Fitting in the roof of a foam airplane body that receives the removable wing. y runs forward from the wing's leading edge; z is height from the underside of its trailing edge at the root.

- Front: the wing's screw tube, 5.6 across, stands on this part at y −10, z 0.8. A 1.7 mm tapping screw comes through it and reaches 4.9 below that face.
- Rear: the wing's hook has a leg 9 wide and 1.2 thick, at home at y −49.5. Its toe points 2.4 aft, 1.2 thick, top at z −2.85. It enters 2.4 further forward, then slides back.
- Body: two foam halves close on the part from left and right. Body width here is at least 28; the roof opening is 17.9 wide, y −3.9 to −57.1.
- Between the fixings, plugs of 10 × 4.4 on leads must pass by hand.
- Upward pull 1.6 N at either fixing.
- Made 100,000 times a year; the wing is refitted often.

The halves close sideways, so a flat flange can sit in a groove in each. I make it 23 × 56 mm and 1.1 thick. It reaches 2.5 mm into the foam on both sides of the opening, and a pull on the wing bears on foam instead of peeling glue.

Two decks, 17.5 wide, rise from the flange to the heights the wing asks for: z 0.8 in front, −1.7 behind. Under the front one hangs a boss 4 mm across with a 1.35 pilot, long enough for the screw's full 4.9 mm. The rear deck has a slot of 9.5 × 4.6, which is the hook's leg plus its slide with 0.5 to spare at each end. Its underside, at z −2.8, clears the toe by 0.05.

Between the decks a window of 17.5 × 25.9 lets plugs and fingers through. ABS suits repeated screwing. Both decks are hollow underneath with 1.1 walls, so the injection mould opens vertically without slides.

The model, in build123d:

```python
"""Wing mount."""

from build123d import *

DRAFT = 1
WALL, ROOT_R = 1.1, 0.25  # ABS fittings
SCREW_PILOT = 1.35
SCREW_CLEAR = 1.9
BOSS_D = 3.8
SCREW_Y = -10
HOOK_Y = -49.5
HOOK_WIDE = 9
HOOK_THICK = 1.2
HOOK_SLIDE = 2.4
HOOK_PLAY = 0.5
MOUNT_Z, MOUNT_WIDE, MOUNT_Y = -4.6, 23, (-2.5, -58.5)  # flange in the foam
MOUNT_WINDOW, DECK_WIDE = (17.5, -16.3, -42.2), 17.5
FRONT_DECK, REAR_DECK = (-4, -15.5, 0.8), (-43, -57, -1.7)  # front, back, top


def outline(plane, points, radius=0):
    """A polygon on a plane, with round corners."""
    area = sum(a[0] * b[1] - a[1] * b[0] for a, b in zip(points, [*points[1:], points[0]]))
    face = Face(Wire.make_polygon([plane.from_local_coords(p) for p in (points if area > 0 else points[::-1])]))
    return face.fillet_2d(radius, face.vertices()) if radius else face


def oblong(plane, u0, u1, v0, v1, radius=0):
    return outline(plane, [(u0, v0), (u1, v0), (u1, v1), (u0, v1)], radius)


def level(z):
    return Plane.XY.offset(z)


def roots(builder, *planes):
    """The inside corners where walls stand on these planes."""
    lies = lambda edge, plane: all(abs(plane.to_local_coords(edge @ t).Z) < 0.001 for t in (0, 0.4, 1))
    return [edge for edge in builder.edges() if any(lies(edge, plane) for plane in planes) and edge.is_interior]


TOE_ROOT = -0.6


def mount_hollows():
    """The rooms under the mount's two decks."""
    rooms = []
    for front, back, top in (FRONT_DECK, REAR_DECK):
        with BuildPart() as room:
            extrude(oblong(level(MOUNT_Z), -DECK_WIDE / 2 + WALL, DECK_WIDE / 2 - WALL, back + WALL, front - WALL, 0.5), top - WALL - MOUNT_Z, taper=DRAFT)
        rooms.append(room.part)
    return rooms


slot_back = HOOK_Y + TOE_ROOT - HOOK_PLAY
with BuildPart() as mount:
    extrude(oblong(level(MOUNT_Z), -MOUNT_WIDE / 2, MOUNT_WIDE / 2, *MOUNT_Y, 1.5), WALL, taper=DRAFT)
    for front, back, top in (FRONT_DECK, REAR_DECK):
        extrude(oblong(level(MOUNT_Z), -DECK_WIDE / 2, DECK_WIDE / 2, back, front, 1.5), top - MOUNT_Z, taper=DRAFT)
    add(mount_hollows(), mode=Mode.SUBTRACT)
    extrude(oblong(level(MOUNT_Z), -MOUNT_WINDOW[0] / 2, MOUNT_WINDOW[0] / 2, *MOUNT_WINDOW[1:], 1.5), WALL, mode=Mode.SUBTRACT)
    # Screw boss under the front deck, slot for the hook in the rear one
    with BuildSketch(level(FRONT_DECK[2] - WALL)):
        with Locations((0, SCREW_Y)):
            Circle(BOSS_D / 2 + 0.1)
    extrude(amount=MOUNT_Z + 0.1 - FRONT_DECK[2] + WALL, taper=DRAFT)
    fillet(roots(mount, level(MOUNT_Z + WALL), level(FRONT_DECK[2] - WALL), level(REAR_DECK[2] - WALL)), ROOT_R)
    with Locations((0, SCREW_Y, FRONT_DECK[2])):
        CounterSinkHole(SCREW_PILOT / 2, SCREW_CLEAR / 2, counter_sink_angle=90)
    extrude(oblong(level(REAR_DECK[2]), -HOOK_WIDE / 2 - 0.25, HOOK_WIDE / 2 + 0.25, slot_back, slot_back + HOOK_THICK + HOOK_SLIDE + 2 * HOOK_PLAY, 0.3), -WALL, mode=Mode.SUBTRACT)

result = mount.part
```
